At the drive end of a 45 kW motor, a cap closes the bearing housing round the shaft and stops the bearing from moving outward. Heights count outward from the end face of the shield's hub.

- Hub face 198 mm across, with a 150.02 mm housing bore.
- The bearing's outer ring, 150 mm outside, ends 16 mm below the face.
- Four M8 bolts at 45° on an 86 mm radius.
- Old grease leaves by a 7 mm hole in the housing wall, straight below the shaft and 10 mm under the face.
- The shaft is 68 mm thick and turns at 2,965 rpm. It carries a V-ring, 75 mm across and 7 mm wide, whose lip runs at 8 mm.
- The coupling may begin at 30 mm.
- Thrust: 400 N of bearing preload, plus 690 N of rotor weight if the motor is tipped on end.
- Outdoors, dust and water jets, IP55.
- Make 4,000 a year.

Three jobs meet here: a stop for the bearing, a track for the seal and a way out for grease. Sand-cast iron gives the hollow inside and the ribs outside. The spigot and the shaft passage are turned in one chucking.

The spigot is 149.9 mm across and 16 mm long, so it reaches the outer ring. The thrust of 400 + 690 = 1,090 N comes to about 270 N on each M8 bolt.

The V-ring's lip runs on the turned floor of a recess 85 mm wide and 7 mm deep. The ring lies flush in it, sheltered from knocks and from jets along the face. Under that floor 6 mm of iron remains. The passage clears the shaft by 0.3 mm.

A notch through the bottom of the spigot opens the hollow to the grease hole; without it the spigot would cover the hole. The bolt seats are sunk to 7.5 mm. Ribs stand on three sides, with a plain pad below.

The model, in CadQuery:

```python
"""Outer cap."""

import cadquery as cq

STOCK, DRAFT = 3, 2  # on castings
FRONT = -88
BEARING = (70, 150, 35)
DRIVE_BEARING_X = FRONT + 7
V_RING, SEAL_RECESS_R, NECK_D = (65, 75, 7), 42.5, 68  # VA-65, backed by the flank of its groove in the shaft's neck
CAP_GAP = 0.3
PASSAGE_R = NECK_D / 2 + CAP_GAP
HUB_TOP = 58
CAP_R, CAP_TOP, CAP_FACE, CAP_SEAT, CAP_BOLT_R = 95, 15, 10, 7.5, 86
CAP_SPIGOT_R, OUTER_SPIGOT = BEARING[1] / 2 - 0.05, FRONT + HUB_TOP - DRIVE_BEARING_X - BEARING[2]
SEAL_FACE = CAP_TOP - V_RING[2]


def outline(*points):
    """A polygon; a third number rounds that corner."""
    corners = [point[:2] for point in points]
    shape = cq.Sketch().polygon(corners + corners[:1])
    for u, v, radius in (point for point in points if len(point) == 3):
        shape = shape.reset().vertices(cq.selectors.NearestToPointSelector((u, v, 0))).fillet(radius)
    return shape.reset()


def turned(*points):
    """Revolves an outline of (radius, height) about Z."""
    return cq.Workplane("XZ").placeSketch(outline(*points)).revolve(360, (0, 0, 0), (0, 1, 0))


def outer_cap_casting():
    low, top = -OUTER_SPIGOT - STOCK, CAP_TOP + STOCK
    length, middle = CAP_R - 36, (CAP_R + 36) / 2
    # ribs to three sides, a plain pad below
    ribs = (
        cq.Workplane("XY")
        .rarray(2 * middle, 15, 2, 5)
        .rect(length, 5.5)
        .extrude(CAP_TOP, taper=DRAFT)
        .pushPoints([(x, middle) for x in (-30, -15, 0, 15, 30)])
        .rect(5.5, length)
        .extrude(CAP_TOP, taper=DRAFT)
        .pushPoints([(0, -middle)])
        .rect(50, length)
        .extrude(CAP_TOP, taper=DRAFT)
        .intersect(turned((0, 0), (CAP_R - 2, 0), (CAP_R - 3, CAP_FACE), (50, CAP_TOP - 0.5), (0, CAP_TOP - 0.5)))
    )
    body = turned((0, low), (77.5, low), (78.5, -STOCK, 2), (CAP_R + STOCK, -STOCK), (CAP_R + 2, CAP_FACE - 1), (54, CAP_FACE, 3), (52, top), (0, top))
    cavity = turned((0, low), (66, low), (64, 2, 4), (31.5, 2), (31, top), (0, top))
    grease_outlet = (
        cq.Workplane("XZ")
        .polyline([(-8, low), (8, low), (6, -STOCK - 3), (-6, -STOCK - 3)])
        .close()
        .extrude(CAP_R)
    )
    return ribs.union(body).cut(cavity).cut(grease_outlet)


SEAL_RECESS = [(SEAL_RECESS_R, CAP_TOP), (SEAL_RECESS_R, SEAL_FACE), (PASSAGE_R, SEAL_FACE)]

result = (
    outer_cap_casting()
    .intersect(turned((PASSAGE_R, -OUTER_SPIGOT), (CAP_SPIGOT_R, -OUTER_SPIGOT), (CAP_SPIGOT_R, 0), (CAP_R, 0), (CAP_R, CAP_TOP), *SEAL_RECESS))
    .copyWorkplane(cq.Workplane("XY", origin=(0, 0, CAP_SEAT + 6)))
    .polarArray(CAP_BOLT_R, 45, 360, 4)
    .cboreHole(9, 20, 6)
)
```
